- Two of these stiffen the joint between a lift truck's cross beam and the battery bay behind it, one 300 mm to each side of the middle.
- Datum: the top of the floor plate, at the beam's rear face.
- The beam's rear face is flat up to 170 mm above the floor plate and rounds away above that.
- The bay's upright wall stands 61 mm behind the beam, parallel to it, and is much taller.
- Floor plate, beam and wall are already welded to each other along the bottom.
- Load: the drive wheel pushes up with 20 kN, 579 mm behind the beam. Allow for the two parts carrying all of that moment.
- Hoses cross the gap from 340 mm above the floor plate.
- Needed: 80 a year.

The moment at the beam is 20 kN × 0.579 m = 11.6 kN m, so each knee may have to carry 5.8. An upright plate that fills the gap works on edge, where it is stiffest.

I cut it from 15 mm S355, 60 mm long and 210 mm high. It meets the flat of the beam over 158 mm. As a section on edge that gives 15 × 158² / 6 = 62,400 mm³, and 93 MPa with no help from the floor plate.

The top runs 40 mm past the beam's flat, which gives the bay wall a longer weld. Both lower corners are cut off by 12 mm, so the knee clears the weld beads already lying along the floor. The outline is flat and needs only laser cutting.

The plate is 1 mm shorter than the gap, because beam and wall are already welded in place. At the full 61 mm it would have no play, and would jam wherever the gap comes out a little small. It is set against the beam, and the fillet welds at the bay wall bridge the missing 1 mm.

The model, in CadQuery:

```python
"""Knee, drawn lying flat: X runs back from the beam's rear face, Y up from the top of the floor plate."""

import cadquery as cq

CLEARANCE = 50
LEG_R = 15
PILLAR_X = 1226
PILLAR_L = 220
PILLAR_X1 = PILLAR_X + PILLAR_L / 2
BEAM_W, BEAM_H = 80, 200
BEAM_X1, BEAM_TOP = PILLAR_X1 + BEAM_W, CLEARANCE + BEAM_H
FLOOR_T = 15
BAY_X0 = 1477
FLOOR_TOP = CLEARANCE + FLOOR_T
LUG_T = 15
PLAY = 1  # beam and bay wall are already welded in place; the fillet welds at the wall bridge it

length, height = BAY_X0 - BEAM_X1 - PLAY, BEAM_TOP - LEG_R - FLOOR_TOP
knee = (
    cq.Workplane("XY")
    .polyline([(12, 0), (length - 12, 0), (length, 12), (length, height + 40), (0, height), (0, 12)])
    .close()
    .extrude(LUG_T)
)

result = knee
```
